The front of a drone's camera ball closes the housing once the camera is in, and holds its window. It must keep rain and dust out.

All sizes are in mm from the ball's centre.
- The rear housing ends 20 forward of the centre. It has a radius of 48, flats at ±39 and 2.5 mm walls, and the two are bonded.
- The fork around the ball leaves 1 mm: radius 49, and ±40 at the flats.
- Window: round glass, 34 in diameter and 2 thick, bonded in from the front. It should not stand out from the ball.
- Camera lens: 26 in diameter, front at 38 forward, and it must not touch anything.
- The joint must centre itself while the adhesive sets.
- Loads: only its own weight and vibration.
- Quantity: 100 a year.

At 100 a year a mould for this cap would not pay back, so it is printed in PA12. Its outside continues the 48 mm sphere and the flats at ±39 mm, which keeps the 1 mm gap to the fork.

The wall is 4.5 mm. A spigot reaches 3 mm into the rear housing with 0.2 mm of play, and follows both the round and the flats. It centres the cap, stops it from turning and gives the adhesive an overlap against water.

The window lies in a 34.4 mm recess whose floor is 42 mm forward, on a ledge 2.7 mm wide. Its face ends at 44 mm, 0.8 mm inside the ball's surface at the recess's edge, so the glass is shielded from knocks. A thicker ring behind the ledge starts at 39 mm, 1 mm ahead of the lens, and its 29 mm opening is wider than the lens.

The model, in build123d:

```python
"""Ball face."""

import math
from collections import namedtuple
from functools import cache
from build123d import *

LEAD = 0.5  # lead-in chamfer
BALL_R = 48
BALL_HALF = 39
BALL_WALL = 2.5
BALL_SEAM = -20
GLASS_D = 34
Y = Vector(0, 1, 0)
Z = Vector(0, 0, 1)
ALONG_Y = Plane(origin=(0, 0, 0), x_dir=Z, z_dir=Y)  # sketches on it have z across and x up
CUT, KEEP = Mode.SUBTRACT, Mode.INTERSECT
Drilling = namedtuple("Drilling", "at along d depth thread tap ream sink", defaults=(0, 0, False, 0))


def drilled(at, along, d, depth, ream=False):
    return Drilling(Vector(at), Vector(along), d, depth, ream=ream, sink=d + 2 * LEAD if ream else 0)


def rod(at, along, d, length, mode=Mode.ADD):
    add(Solid.make_cylinder(d / 2, length, Plane(at, z_dir=along)), mode=mode)


def block(xs, ys, zs, mode=Mode.ADD):
    low, high = zip(*(sorted(span) for span in (xs, ys, zs)))
    add(Solid.make_box(*(b - a for a, b in zip(low, high)), Plane(low)), mode=mode)


def prism(sketch, start, end, plane=Plane.XY, mode=Mode.ADD):
    extrude(plane.offset(start) * sketch, amount=end - start, dir=plane.z_dir, mode=mode)


def drill(holes):
    tools = []
    for h in holes:
        entry = Plane(h.at, z_dir=h.along)
        tools.append(Solid.make_cylinder(h.d / 2, h.depth + 1, entry.offset(-1)))
        if h.thread:
            tools.append(Solid.make_cylinder(h.thread / 2, h.tap + 1, entry.offset(-1)))
        if h.sink:
            tools.append(Solid.make_cone(h.sink / 2 + 1, h.d / 2, (h.sink - h.d) / 2 + 1, entry.offset(-1)))
    add(tools, mode=CUT)


def oblong(width, height, radius=0, at=((0, 0),)):
    with BuildSketch() as s:
        with Locations(*at):
            RectangleRounded(width, height, radius) if radius else Rectangle(width, height)
    return s.sketch


def discs(d, at=((0, 0),)):
    with BuildSketch() as s:
        with Locations(*at):
            Circle(d / 2)
    return s.sketch


def grown(sketch, amount):
    with BuildSketch() as s:
        add(sketch)
        offset(amount=amount)
    return s.sketch


def ball(depth):
    with BuildPart() as p:
        Sphere(BALL_R - depth, rotation=(0, 90, 0))
        block((depth - BALL_HALF, BALL_HALF - depth), (-BALL_R, BALL_R), (-BALL_R, BALL_R), KEEP)
    return p.part


GLASS_Y = -42


@cache
def make_ball_face():
    with BuildPart() as p:
        add(ball(0))
        split(bisect_by=Plane.XZ.offset(-BALL_SEAM))
        add(ball(BALL_WALL + 2), mode=CUT)
        mouth = discs(2 * math.sqrt((BALL_R - BALL_WALL) ** 2 - BALL_SEAM**2) - 0.4) & oblong(2 * BALL_R, 2 * (BALL_HALF - BALL_WALL) - 0.4)
        prism(mouth - grown(mouth, -1.6), BALL_SEAM - 4, BALL_SEAM + 3, ALONG_Y)  # spigot
        rod((0, GLASS_Y + 3, 0), -Y, GLASS_D + 4, 4.5)
        drill([drilled((0, -BALL_R, 0), Y, GLASS_D + 0.4, BALL_R + GLASS_Y), drilled((0, GLASS_Y, 0), Y, GLASS_D - 5, 6)])
    return p.part


result = make_ball_face()
```
